- Closes the base of a hydraulic cylinder and joins it to the cross tube that turns on the base pin.
- Datum: the pin's axis; distances along the cylinder.
- Cross tube: 57 mm outside, with a milled flat 23 mm from the axis. The flat is 33.7 mm wide across the tube. The cap is welded to it.
- Barrel: 63.5 mm outside, 50.8 mm bore. It starts at 47 mm, has a 5 mm weld bevel on its outer edge, and is welded to the cap.
- The piston's nut, 32 mm across, comes as close as 53 mm. The rod's end, 22 mm across, stands 2 mm out of the nut and comes as close as 51 mm when the cylinder is fully in. On the grapple, the jaw meets its stops 4.9 mm before that.
- Load: 309 bar over the bore, 63 kN towards the pin. When the cylinder pulls, 30 kN the other way.
- Both welds must be sound, and the one at the barrel oil-tight.
- 1,000 a year; outdoors, painted.

The load goes straight from the oil to the pin, so a solid plug suits. It is turned from a sawn slug of S355, which welds to both neighbours.

The body is 63.5 mm, flush with the barrel, and 24 mm long. A 4 mm spigot of 50.6 mm enters the bore with 0.2 mm of play and centres the barrel for welding. Its edge has a 1 mm chamfer. The inner face ends at 51 mm, 2 mm clear of the piston nut. The rod's end just touches it when the cylinder is fully in; on the grapple, the jaw's stops keep the two 4.9 mm apart.

The pin end has a 16 mm bevel. It narrows the end face to 31.5 mm, so the face sits fully on the 33.7 mm flat, and it opens a deep groove all round for the weld that takes the pull. In push, the face alone would carry 62.7 kN on 779 mm², or 80 MPa.

The oil port is in the barrel, so the cap has no holes.

The model, in CadQuery:

```python
"""Cap. Z = 0 is the end face on the cross tube's flat, 23 mm from the pin's axis; Z points into the barrel."""

import cadquery as cq

EDGE = 1
BARREL_D = 63.5
BORE = 50.8
WELD_PLAY = 0.2
CAP_BEVEL = 16
CAP_L, CAP_SPIGOT = 28, 4

cap = (
    cq.Workplane("XY")
    .circle(BARREL_D / 2)
    .extrude(CAP_L - CAP_SPIGOT)
    .faces("<Z")
    .edges()
    .chamfer(CAP_BEVEL)
    .faces(">Z")
    .workplane()
    .circle((BORE - WELD_PLAY) / 2)
    .extrude(CAP_SPIGOT)
    .faces(">Z")
    .edges()
    .chamfer(EDGE)
)

result = cap
```
